A powered roller deck passes its drive from roller to roller by short chains. This part is the driven end of one roller.

Lengths are from the end of the roller's tube:
- The tube is steel, 60 mm outside with a 2 mm wall.
- Two 08B chains (pitch 12.7 mm, rollers 8.51 mm) run in planes at 25 and 45 mm, one to each neighbour. All rollers are alike and stand 114.2 mm apart.
- A cover lies 36 mm above the roller's axis; the chains' plates are 11.8 mm high.
- Guard walls pass round the part between 8 and 13 mm.
- A 6202 bearing (15 x 35 x 11) ends at 49 mm, on a fixed shaft.
- Torque is 25 N m, with a peak of 40, at one turn a second.
- 660 a year, for dry indoor use.

Teeth, bearing seat and tube joint must run true to each other, so I make them from one piece of S355, which is turned and then welded into the tube. A 55.8 mm spigot, 10 mm long, centres it in the 56 mm bore.

Fourteen teeth are the most that fit. Their pitch radius is 28.5 mm, and half a chain plate adds 5.9: 34.4 under the cover's 36. Fifteen would need 36.4. An even number also closes the loop, of 18 + 14 = 32 links, without a cranked link. At peak torque the chain pulls 40 / 0.0285 = 1.4 kN.

The bearing sits under the outer row, which keeps the head to 49 mm. Behind the 5 mm flange the neck drops to 42 mm, and makes room for the guard walls. The teeth of both rows line up, so one cutter mills them from the bearing end.

The teeth have a side relief that leads a chain on. They are 7 mm wide between inner plates 7.75 mm apart, so with square sides a chain that comes in 0.4 mm out of line would land on their edges. Both sides of each row are therefore relieved by 1.3 mm at the tip, with a 13 mm radius, turned before the teeth are milled. The tip is then 4.4 mm wide, and a chain may come in (7.75 - 4.4) / 2 = 1.7 mm out of line.

CAD program (CadQuery, mm):

```python
"""Sprocket head. Two sprocket rows and a bearing seat, welded into the tube; z = 0 is the tube's end."""

from math import acos, cos, degrees, pi, radians, sin
import cadquery as cq

RAIL_X = 686
CHAIN_PITCH = 12.7
CHAIN_ROLLER = 8.51
SPROCKET_TEETH, SPROCKET_D, SPROCKET_W, SPROCKET_NECK = 14, 62, 7, 42
RELIEF, RELIEF_R = 1.3, 13  # on both sides of each row: its width at the tip, and its radius
SPROCKET_R = CHAIN_PITCH / 2 / sin(pi / SPROCKET_TEETH)
ROLLER_D = 60
ROLLER_WALL = 2
BEARING_GAP = 9
COMB_T = 8
COMB_X = RAIL_X - COMB_T
ROLLER_BEARING = (15, 35, 11)
SEAT_STEP = 2
BEARING_X = COMB_X - BEARING_GAP
HEAD_X, HEAD_SPIGOT, HEAD_FLANGE, ROW_XS = 620, 10, 5, (645, 665)
SPIGOT_PLAY = 0.2
RING_PRESS = 0.016


def polar(radius, angle):
    return radius * cos(radians(angle)), radius * sin(radians(angle))


def sprocket_section(plane):
    """Teeth for the 08B chain, with a roller's seat on +Y."""
    seat, step, tip_r = CHAIN_ROLLER / 2 + 0.1, 360 / SPROCKET_TEETH, SPROCKET_D / 2
    flank = CHAIN_PITCH - seat
    tip = step - degrees(acos((tip_r**2 + SPROCKET_R**2 - flank**2) / (2 * tip_r * SPROCKET_R)))
    outline = plane.moveTo(*polar(tip_r, 90 - tip))
    for middle in (90 + step * k for k in range(SPROCKET_TEETH)):
        centre = cq.Vector(*polar(SPROCKET_R, middle))
        ends = [centre + (cq.Vector(*polar(SPROCKET_R, middle + side * step)) - centre).normalized() * seat for side in (-1, 1)]
        outline = (
            outline.radiusArc(ends[0].toTuple()[:2], -flank)
            .threePointArc(polar(SPROCKET_R - seat, middle), ends[1].toTuple()[:2])
            .radiusArc(polar(tip_r, middle + tip), -flank)
            .radiusArc(polar(tip_r, middle + step - tip), -tip_r)
        )
    return outline.close()


def row_section(z):
    """The half section of a sprocket row, turned with its side relief; it is drawn past the tip, where the teeth's outline trims it."""
    start, middle, bore = SPROCKET_D / 2 - RELIEF_R * sin(acos(1 - RELIEF / RELIEF_R)), z + SPROCKET_W / 2, SPROCKET_NECK / 2 - 1
    curve = [polar(RELIEF_R, angle) for angle in (90, 75, 60)]
    low, high = [[(start + u, middle + side * (SPROCKET_W / 2 - RELIEF_R + v)) for u, v in curve] for side in (-1, 1)]
    return (
        cq.Workplane("XZ")
        .moveTo(bore, z)
        .lineTo(*low[0])
        .threePointArc(low[1], low[2])
        .lineTo(*high[2])
        .threePointArc(high[1], high[0])
        .lineTo(bore, z + SPROCKET_W)
        .close()
    )


ROW_ZS = [x - HEAD_X - SPROCKET_W / 2 for x in ROW_XS]
HEAD_LENGTH = BEARING_X - HEAD_X

spigot, neck = (ROLLER_D - SPIGOT_PLAY) / 2 - ROLLER_WALL, SPROCKET_NECK / 2
seat, sunk = (ROLLER_BEARING[1] - RING_PRESS) / 2, HEAD_LENGTH - ROLLER_BEARING[2]
bore = seat - SEAT_STEP
head = (
    cq.Workplane("XZ")
    .polyline([
        (bore, -HEAD_SPIGOT + 0.5), (bore + 0.5, -HEAD_SPIGOT),
        (spigot - 1, -HEAD_SPIGOT), (spigot, -HEAD_SPIGOT + 1),
        (spigot, 0), (ROLLER_D / 2, 0),
        (ROLLER_D / 2, HEAD_FLANGE), (neck, HEAD_FLANGE),
        (neck, HEAD_LENGTH), (seat + 0.5, HEAD_LENGTH), (seat, HEAD_LENGTH - 0.5),
        (seat, sunk), (bore, sunk),
    ])
    .close()
    .revolve(360, (0, 0, 0), (0, 1, 0))
)
for z in ROW_ZS:
    head = head.union(row_section(z).revolve(360, (0, 0, 0), (0, 1, 0)))

# the teeth of both rows are milled in one pass
blank = cq.Workplane("XY").workplane(offset=HEAD_FLANGE + 1).circle(SPROCKET_D / 2 + 2)
head = head.cut(sprocket_section(blank).extrude(HEAD_LENGTH))

result = head
```
